Under this cover lie the fuses and computer of a robot that works in fires up to 1000 °C. Brigade mechanics take it off with hand tools. Forty are needed a year.

Requirements, measured from the middle of the opening:
- The opening is 410 x 190 with corners of 10, in a lid of 3 mm stainless 304.
- A graphite rope, 5 wide, lies on the lid from 1 to 6 outside the opening. Washers 1.6 thick round the screws limit its squeeze.
- The lid offers twelve M6 threads: at x 0, ±109 and ±218 on both lines y ±108, and at x ±218 on y 0.
- Two lifting handles are welded on top, and a 1 kg insulation board hangs from four pins welded underneath.
- It must stay tight as lid and cover heat up together.

A flat plate does the job: 460 x 240, so it laps the opening by 25 all round. That covers the rope and leaves 12 from the screw centres to the edge.

Heat decides the material. Over the 436 between the end screws, stainless 304 grows by about 8 mm at 1000 °C. A steel that grew a third less would pull nearly 3 mm against the lid, and the screws have only 0.3 of play on each side. So the cover is the same 304 as the lid, and equally thick at 3 mm, so that the two warm at a similar rate.

It is laser-cut with twelve holes of 6.6 and corners of 12, and needs no bends. It weighs 2.6 kg, or about 4 with board and handles, so one person lifts it easily.

The part in OpenSCAD (millimetres):

```openscad
// Access cover. The middle of the opening is at (0, -230), and z = 0 is the cover's underside.

$fn = 96;
eps = 0.01;

CLEAR_6 = 6.6;
LID_T = 3;
// in the lid, over fuses, board, computer, radio and gas cells
ACCESS = [410, 190];
ACCESS_AT = [0, -230];
ACCESS_LAP = 25;
ACCESS_SCREWS = [
    for (i = [-2:2], j = [-1:1])
        if (j != 0 || abs(i) == 2) [109 * i, ACCESS_AT[1] + 108 * j]
];

COVER = [for (v = ACCESS) v + 2 * ACCESS_LAP];

module rounded(size, radius, at = [0, 0]) {
    translate(at)
        offset(r = radius)
            square([size[0] - 2 * radius, size[1] - 2 * radius], center = true);
}

// Holes right through the lid.
module holes(spots, d) {
    for (p = spots)
        translate([p[0], p[1], -eps])
            cylinder(d = d, h = LID_T + 2 * eps);
}

module access_cover() {
    difference() {
        linear_extrude(LID_T)
            rounded(COVER, 12, ACCESS_AT);
        holes(ACCESS_SCREWS, CLEAR_6);
    }
}

access_cover();
```
